An electronics case, 1.5 mm galvanised steel, sits on a tray inside a wall-hung panel and is swapped whole when it's spent. We want four feet on its outside, so that nobody has to open it: 4,000 feet a year.

For each foot, the tray has an upright M4 stud, standing 10 mm out of it, whose axis is 9 mm from the case's side wall. The case's underside rests on the tray. A spring washer 9 mm across and an M4 nut go on from the front with a socket, close beside the wall. The wall is flat from 3.5 mm above the tray, and is free for the foot up to 21 mm, where a rivet's head begins. Inside the wall, from 6.5 mm above the tray, lies a tab of the case's end wall, also 1.5 mm thick: it begins 5 mm to one side of the stud's axis and runs past the axis to the case's corner.

The case weighs about 4 kg, and its weight acts along the tray. Feet must stay on the case for good.

Four kilograms on four feet is 10 N each, so access decides the shape, not strength. The foot is a plain angle, 18 mm wide with legs of 17 mm: one on the tray with a 4.5 mm hole, the other flat against the case.

It is 1.5 mm galvanised steel, the same as the case. With the tab behind the wall, the spot weld goes through three equal sheets, 4.5 mm in all, and the welder must be set for three, not two. It is laser-cut and folded once.

The hole is 9 mm from the case. The upright leg takes 1.5 mm of that and the inside radius another 1.5, which leaves 6 mm of flat beside the stud's axis. The washer needs 4.5, so it lies flat and doesn't climb the bend. Beyond the hole the foot runs on for 8 mm.

Its underside is level with the case's, so tightening the nut doesn't bend the wall.

The part in OpenSCAD (millimetres):

```openscad
// Case foot. Spot-welded to a side wall of the case. Origin: under its hole

$fn = 96;

CLEARANCE = [[4, 4.5], [5, 5.5], [6, 6.6], [8, 9], [10, 10.5]];  // ISO 273 holes, by screw
TRAY_STUD = [4, 12];
CASE_W = 228;
// four feet outside the case: the module lifts out whole
CASE_FIX = [246, 188];
FOOT_W = 18;
FOOT_L = 17;
FOOT_T = 1.5;

wall = (CASE_W - CASE_FIX[0]) / 2;
eps = 0.01;

function arc(centre, r, from, to, steps = $fn / 4) =
    [for (i = [0 : steps])
        let (a = from + (to - from) * i / steps)
        centre + r * [cos(a), sin(a)]];

// Section of a folded sheet: an upright and a floor, both l long outside,
// t its thickness, r the inside radius.
module fold(l, t, r) {
    centre = [r + t, r + t];
    polygon(concat(
        [[0, l]],
        arc(centre, r + t, 180, 270),
        [[l, 0], [l, t]],
        arc(centre, r, 270, 180),
        [[t, l]]
    ));
}

module foot() {
    difference() {
        rotate([90, 0, 0])
            linear_extrude(FOOT_W, center = true)
                translate([wall, 0])
                    fold(FOOT_L, FOOT_T, FOOT_T);
        translate([0, 0, -eps])
            cylinder(h = FOOT_T + 2 * eps, d = lookup(TRAY_STUD[0], CLEARANCE));
    }
}

foot();
```
